Three reaction wheels a year each need a shaft that carries a 1.6 kg flywheel at up to 4,300 rpm in both directions.

Heights from the lower bearing's underside:
- 0 to 7: ball bearing 608, bore 8. A 30 N spring pushes its outer ring up.
- 24 to 32: ball bearing 6001, bore 12. Its outer ring is fixed, and it must hold the shaft both ways.
- 32 to 34: a fixed plate with a 22 mm hole.
- 42 to 50: the motor's magnet ring, bore 26, bonded on.
- 38 to 54: windings, 36 mm inside.
- 66: the underside of the flywheel's web, which is 5 mm thick, with a 10 mm bore and three M4 screws on radius 10. The rim, 144 mm inside, hangs down to 41. The flywheel's mass centre is near 57.4.

Launch is 15 g in any direction; peak torque is 0.25 N m.

The flywheel overhangs both bearings, so launch sizes the shaft rather than torque. At 15 g, 1.6 kg pull with 235 N, 29.4 mm above the upper bearing's middle: 6.9 N m, or 41 MPa in the 12 mm section.

The shaft is turned from stainless 303, with both bearing seats ground: 8.006 and 12.01 mm, a light press in each ring. Between them it is 11.95 mm, so the upper bearing slides on from below.

That bearing holds the shaft both ways. Above it is a 16 mm shoulder, narrow enough for the plate's hole. Below it a groove, 11.5 mm across and 1.1 wide, takes a circlip against the spring and the launch.

The shaft then widens to 25.97 mm for the magnet ring and to 30 mm above it, where the ring stops; that passes the windings with 3 mm to spare. The 30 mm top has three M4 threads, and a 9.98 mm spigot, 4 mm high, centres the flywheel.

The part in CadQuery (millimetres):

```python
"""Wheel shaft. The lower bearing's underside is at Z = 10."""

import cadquery as cq

RIM_Z = (51, 76, 81)
UPPER_BEARING = (12, 28, 8)
CIRCLIP = (11.5, 1.8, 1)
CIRCLIP_GROOVE_W = 1.1
RETAINER_Z = 42
RIM_BOLT_R = 10
STATOR_Z = 52
PITCH = {4: 0.7}
EDGE = 0.3

WHEEL_SEATS = (8.006, 10, 17), (12.01, RETAINER_Z - UPPER_BEARING[2], RETAINER_Z)  # across, from, to: k5 and m5, ground
CIRCLIP_GROOVE = (CIRCLIP[0], WHEEL_SEATS[1][1] - CIRCLIP_GROOVE_W, WHEEL_SEATS[1][1])


def make_wheel_shaft():
    (lower_d, lower_z0, lower_z1), (upper_d, upper_z0, upper_z1) = WHEEL_SEATS
    groove_d, groove_z0, groove_z1 = CIRCLIP_GROOVE
    # The turned outline as (d, z), with a lead-in on each edge that stands out
    outline = [
        (0, lower_z0),
        (lower_d - 2 * EDGE, lower_z0),
        (lower_d, lower_z0 + EDGE),
        (lower_d, lower_z1),
        (11.95 - 2 * EDGE, lower_z1),
        (11.95, lower_z1 + EDGE),
        (11.95, groove_z0),
        (groove_d, groove_z0),
        (groove_d, groove_z1),
        (upper_d, upper_z0),
        (upper_d, upper_z1),
        (16 - 2 * EDGE, upper_z1),
        (16, upper_z1 + EDGE),
        (16, STATOR_Z - 2),
        (25.97 - 2 * EDGE, STATOR_Z - 2),
        (25.97, STATOR_Z - 2 + EDGE),
        (25.97, STATOR_Z + 8),
        (30 - 2 * EDGE, STATOR_Z + 8),
        (30, STATOR_Z + 8 + EDGE),
        (30, RIM_Z[1] - EDGE),
        (30 - 2 * EDGE, RIM_Z[1]),
        (9.98, RIM_Z[1]),
        (9.98, RIM_Z[1] + 4 - EDGE),
        (9.98 - 2 * EDGE, RIM_Z[1] + 4),
        (0, RIM_Z[1] + 4),
    ]
    shaft = (
        cq.Workplane("XZ")
        .polyline([(d / 2, z) for d, z in outline])
        .close()
        .revolve(360, (0, 0), (0, 1))
    )

    # M4 threads, with their cores drilled three pitches deeper
    m, depth = 4, 9
    return (
        shaft.copyWorkplane(cq.Workplane("XY", origin=(0, 0, RIM_Z[1])))
        .polarArray(RIM_BOLT_R, 0, 360, 3)
        .hole(m, depth)
        .polarArray(RIM_BOLT_R, 0, 360, 3)
        .hole(round(m - PITCH[m], 1), depth + 3 * PITCH[m])
    )


result = make_wheel_shaft()
```
